We want one retaining cap for the sheave axles and trolley pivots of a cable carriage: ten per machine, 120 a year.

It works in three places, always under an M16 × 40 screw of class 10.9 with a 24 mm head:
- On six sheave axles it spans a 52 mm hole in a steel plate and rests on the plate's face. The axle's thread begins 1 mm behind that face and is 28 mm deep.
- On two pivots it lies on a flat aluminium face with a 17.5 mm hole. The flat ends 18 mm above the hole's centre, where the top edge begins to round off.
- At the other end of the same two pivots it sits on a 30 mm shaft end and keeps on a turning hub, whose bush has a 42 mm flange.

Tightening pulls with about 110 kN. Around it there is room for 75 mm in diameter. It lives in rain and mud.

The sheave axles set the size, because there the screw pulls through the middle of an open hole. I turn a plain disc from quenched and tempered 42CrMo4 bar, 62 mm in diameter. It laps the 52 mm hole by 5 mm all round, and it also covers the 42 mm flange at the turning hub. On the aluminium face it overhangs the flat by 13 mm at the top, but the screw head, 12 mm in radius, still presses within the flat.

The thickness is 14 mm. The screw head presses at a mean radius of about 10 mm and the plate supports at 28 mm. A simple sum, 110 kN / π × 18 mm over a section of 44.5 × 14 mm, gives some 430 MPa at the outer fibre. That is about 40% above the yield of normalised C45 bar of this size, 305 MPa, so a C45 cap would take a set when it is tightened. Beyond yield, a flat section still carries half as much again, which would leave only about 5% in hand. So the bar is 42CrMo4, quenched and tempered to a yield of at least 650 MPa, which is 1.5 times the stress. The first caps should still be checked for set after tightening.

With 14 mm under the head, the screw reaches 25 mm into the axle's 28 mm of thread and cannot bottom. The hole is 17.5 mm and the edges have 1 mm chamfers. The caps are zinc plated against the rain and mud.

The part in FreeCAD (millimetres):

```python
"""End cap, of 42CrMo4 quenched and tempered to a yield of at least 650 MPa."""

import FreeCAD as App
import Part
from FreeCAD import Vector

CAP_D, CAP_THICK = 62, 14
CLEARANCE = {3: 3.4, 4: 4.5, 5: 5.5, 6: 6.6, 8: 9, 10: 11, 12: 13.5, 16: 17.5}

d = CAP_D
edge = 1

cap = Part.makeCylinder(d / 2, CAP_THICK)
bore = Part.makeCylinder(CLEARANCE[16] / 2, CAP_THICK + 2, Vector(0, 0, -1))
cap = cap.cut(bore)

# Both ends chamfered, outside and in the bore
rims = [e for e in cap.Edges if isinstance(e.Curve, Part.Circle)]
cap = cap.makeChamfer(edge, rims)

result = cap
Part.show(result)
```
